Two cheeks, one on each side of an insulating laminate boom, carry the pin on which a work platform is kept level. From the centre of this 40 mm pin, with x back along the boom and y up across it, the boom's end face lies at x = 115 mm, its underside at y = -66 mm and its top at y = 234 mm; its sides are 200 mm apart, and the platform's bracket swings between the cheeks. A levelling cylinder is anchored on a 25 mm pin at (150, 153), which also passes through the boom's wall. A standard axle holder, 80 × 25 × 6 mm with two M10 screws 50 mm apart, locks the platform pin from outside. The cylinder pulls with up to 48 kN, shared by both cheeks. The platform's weight, which may hang out to one side, adds up to 20 kN to the platform pin's seat in one cheek. The cheek lives outdoors; 200 are needed a year.

Each cheek takes 24 kN at the anchor and at most 24 + 20 = 44 kN at the platform pin. A 10 mm S355 plate bears this with 96 MPa in the 25 mm seat and 110 MPa in the 40 mm seat, far below yield.

The plate is laser-cut. The 40 mm hole and the two M10 threads are drilled in a jig, because the holder must drop into the pin's slot. The anchor hole is 25.4 mm, so that the pin passes cheek and boom wall together.

The plate laps the boom by 157 mm. It is bonded there and held by four M12 bolts, which spread the load over the laminate instead of leaving it to one hole. That face stays unpainted for the glue. Round the platform pin at least 42 mm remains from the hole to the plate's edge. The outline's corners are rounded, by up to 70 mm at the nose below the pin.

CAD program (FreeCAD, mm):

```python
"""Boom cheek. x runs back along the boom and y up across it. The origin lies on the boom's middle line, 135 ahead of its end face; the platform pin's centre is at (20, -84)."""

import math
import FreeCAD as App
import Part
from FreeCAD import Vector

CHEEK_T = 10
CHEEK_BOLTS = [(170, -5), (170, -95), (258, -95), (250, 69)]
CHEEK = [(-105, 132, 20), (292, 132, 10), (292, -150, 10), (20, -172, 70), (-62, -90, 40), (-50, 20, 40)]
TIP_PIN = (20, -84)
TIP_PIN_D = 40
RAM_PIN_D = 25
PIN_PLAY = 0.4
RAM_ANCHOR = (170, 69)
AXLE_HOLDER = (80, 25, 6)
AXLE_HOLES = 50
AXLE_BITE = 6
CLEAR = {2.5: 2.9, 3: 3.4, 4: 4.5, 5: 5.5, 6: 6.6, 8: 9, 10: 11, 12: 13.5, 16: 17.5}


def shape(points):
    """A face through points; a corner (x, y, r) is rounded."""
    corners = [Vector(x, y, 0) for x, y, _ in points]
    arcs = []
    for i, (_, _, radius) in enumerate(points):
        corner = corners[i]
        back = (corners[i - 1] - corner).normalize()
        ahead = (corners[(i + 1) % len(corners)] - corner).normalize()
        half = back.getAngle(ahead) / 2
        reach = radius / math.tan(half)
        middle = (back + ahead).normalize() * (radius / math.sin(half) - radius)
        arcs.append((corner + back * reach, corner + middle, corner + ahead * reach))
    edges = []
    for i, (start, middle, end) in enumerate(arcs):
        edges.append(Part.Arc(start, middle, end).toShape())
        edges.append(Part.LineSegment(end, arcs[(i + 1) % len(arcs)][0]).toShape())
    return Part.Face(Part.Wire(edges))


def drill(piece, bores):
    """Cuts the holes; threads stand at their major diameter."""
    tools = [Part.makeCylinder(d / 2, CHEEK_T + 1, Vector(x, y, -0.5)) for (x, y), d in bores]
    return piece.cut(tools)


AXLE_Y = TIP_PIN_D / 2 - AXLE_BITE + 0.2 + AXLE_HOLDER[1] / 2
AXLE_POINTS = [(side * AXLE_HOLES / 2, 0) for side in (-1, 1)]
AXLE_THREADS = [((TIP_PIN[0] + x, TIP_PIN[1] + AXLE_Y), 10) for x, _ in AXLE_POINTS]
CHEEK_DRILLED = [(TIP_PIN, TIP_PIN_D), *AXLE_THREADS]
CHEEK_HOLES = [*((at, CLEAR[12]) for at in CHEEK_BOLTS), *CHEEK_DRILLED, (RAM_ANCHOR, RAM_PIN_D + PIN_PLAY)]

piece = shape(CHEEK).extrude(Vector(0, 0, CHEEK_T))
result = drill(piece, CHEEK_HOLES)
Part.show(result)
```
